- Joins two legs under the end of a solid-wood tabletop and holds that top down.
- Datum: mid-span, on the centre plane of the legs' mortises, at the tabletop's underside. x runs along the span, y towards the table's middle.
- Leg faces are 516 mm apart. Mortises: 66 mm high, 12 mm wide, 30 mm deep, round-ended, centred 51 mm down, mouths chamfered 2 mm.
- The legs' outer faces are at y = -19.
- Three buttons screwed to the top, at x = 0 and ±190, pull upwards on this part. Each tongue is 25 mm wide and 10 mm thick, its upper face 10 mm down, its tip at y = 5 and its shoulder at y = 18.
- The outer buttons must slide 4 mm either way in x as the top swells. The middle one must stay put.
- Worst load: 1,000 N down at mid-span.
- Quantity: 1,000 a year.

I use a pine rail, 30 x 90 mm. Its inner face comes at y = 17, just clear of the buttons' shoulders. With 1,000 N at mid-span the moment is 1,000 x 516 / 4 = 129 N·m, and the slotted section sees 3.6 MPa.

The slots are 12 mm high and 13 mm deep, with 10 mm of wood above them for the tongues to pull on. The outer ones are 46 mm long. Their flat roof is 34 mm, so a 25 mm tongue slides 4.5 mm either way. The middle slot is 37 mm long, with a flat roof of exactly 25 mm, and it centres the top.

Tenons are 65.8 x 11.8 x 29 mm, leaving room for glue. They sit 2 mm outwards and 6 mm low on the rail, so it lines up only one way round. The router cuts half of each tenon from either face, then the slots.

CAD program (FreeCAD, mm):

```python
"""End apron. The origin is the rail's centre, 2 mm inwards of the brief's datum and 45 mm below it; z points up."""

import FreeCAD as App
import Part
from FreeCAD import Vector

FRAME_X = 600
LEG_T = 42
RAIL_T, RAIL_R = 30, 3
APRON_H = 90
END_SPAN = FRAME_X - 2 * LEG_T
MORTISE_W = 12
MORTISE_DEPTH = 30
APRON_MORTISE_L = 66
GLUE_FIT, GLUE_ROOM, ROOT_R = 0.2, 1, 2  # the fillet at a tenon's root lies in the chamfer
TENON_OUT, TENON_DROP = 2, 6  # the tenons sit outward and low on the rail: one way lines up
TENON_T = MORTISE_W - GLUE_FIT
TENON_L = MORTISE_DEPTH - GLUE_ROOM
APRON_TENON_H = APRON_MORTISE_L - GLUE_FIT
BUTTON_H = 20
TONGUE_T = 10
SLOT_DEPTH, SLOT_L, CENTRING_SLOT_L = 13, 46, 37
END_BUTTON_PITCH = 190
SLOT_Z = APRON_H / 2 - (BUTTON_H - TONGUE_T) - MORTISE_W / 2
END_SLOTS = [(-END_BUTTON_PITCH, SLOT_L), (0, CENTRING_SLOT_L), (END_BUTTON_PITCH, SLOT_L)]


def round_ended(centre, along, across, length, width, sweep):
    """A round-ended outline about centre, length over its ends, extruded by sweep."""
    a = along * ((length - width) / 2)
    b = across * (width / 2)
    tip = along * (length / 2)
    outline = [
        Part.LineSegment(centre - a - b, centre + a - b),
        Part.Arc(centre + a - b, centre + tip, centre + a + b),
        Part.LineSegment(centre + a + b, centre - a + b),
        Part.Arc(centre - a + b, centre - tip, centre - a - b),
    ]
    return Part.Face(Part.Wire([g.toShape() for g in outline])).extrude(sweep)


# The tenons are the ends of one bar that runs through the rail
tenons = round_ended(
    Vector(-END_SPAN / 2 - TENON_L, -TENON_OUT, -TENON_DROP),
    Vector(0, 0, 1),
    Vector(0, 1, 0),
    APRON_TENON_H,
    TENON_T,
    Vector(END_SPAN + 2 * TENON_L, 0, 0),
)

# A rail along X with a four-shouldered tenon on each end; +Y is its inner face
bar = Part.makeBox(END_SPAN, RAIL_T, APRON_H, Vector(-END_SPAN / 2, -RAIL_T / 2, -APRON_H / 2))
bar = bar.makeFillet(RAIL_R, [e for e in bar.Edges if e.BoundBox.XLength > 1])
bar = bar.fuse(tenons)

# The roots of both tenons, inside the outlines of the shoulders
roots = App.BoundBox(
    -END_SPAN / 2 - 1, -RAIL_T / 2 + 1, -APRON_H / 2 + 1,
    END_SPAN / 2 + 1, RAIL_T / 2 - 1, APRON_H / 2 - 1,
)
bar = bar.makeFillet(ROOT_R, [e for e in bar.Edges if roots.isInside(e.BoundBox)])

for x, size in END_SLOTS:
    slot = round_ended(
        Vector(x, RAIL_T / 2, SLOT_Z),
        Vector(1, 0, 0),
        Vector(0, 0, 1),
        size,
        MORTISE_W,
        Vector(0, -SLOT_DEPTH, 0),
    )
    bar = bar.cut(slot)

result = bar
Part.show(result)
```
